A worn electronic device shows its state by a blue light on its circuit board. This part brings that light to the outside of the cover. Datum: the middle of the hole, on the cover's outer face; depths run straight down.

- Hole in the cover: 3.5 mm, through a 1.8 mm wall.
- The cover slopes by about 7° there, while the hole runs straight down.
- The board's face lies about 8.4 mm below the datum; leave at least 1 mm for the light itself.
- It must not come out when pressed or picked at from outside, and must not be pushed in onto the light.
- Indoor use, sweaty hands. 1,500 a year.

Light has to cross about 7 mm with little loss, so the pipe is one clear, blue-tinted polycarbonate moulding, round throughout.

Its head is 3.4 mm across, an easy fit in the 3.5 mm hole. Below the wall a 5 mm collar stops it from being pulled out, and glue on the collar holds it against a push. The collar starts 2.1 mm down, not 1.8: on a 7° slope the wall's inner face dips by 0.3 mm across the collar's 2.5 mm radius. The collar just touches on one side, and glue fills the wedge on the other.

The stem tapers from 2.8 to 2.5 mm, which also lets it leave the mould. It ends 7 mm down and leaves about 1.4 mm for the light.

The part in FreeCAD (millimetres):

```python
"""Light pipe."""

import FreeCAD as App
import Part
from FreeCAD import Vector

LIGHT_D = 3.4
LIGHT_COLLAR = (5, 2.1)  # across, and below the top


def turned(*profile):
    """A round body about z from (radius, z) corners."""
    points = [Vector(r, 0, z) for r, z in profile]
    face = Part.Face(Part.makePolygon(points + points[:1]))
    return face.revolve(Vector(0, 0, 0), Vector(0, 0, 1), 360)


r, depth = LIGHT_COLLAR[0] / 2, LIGHT_COLLAR[1]
pipe = turned((0, 0), (LIGHT_D / 2, 0), (LIGHT_D / 2, -depth), (r, -depth), (r, -depth - 1), (1.4, -depth - 1), (1.25, -7), (0, -7))

result = pipe
Part.show(result)
```
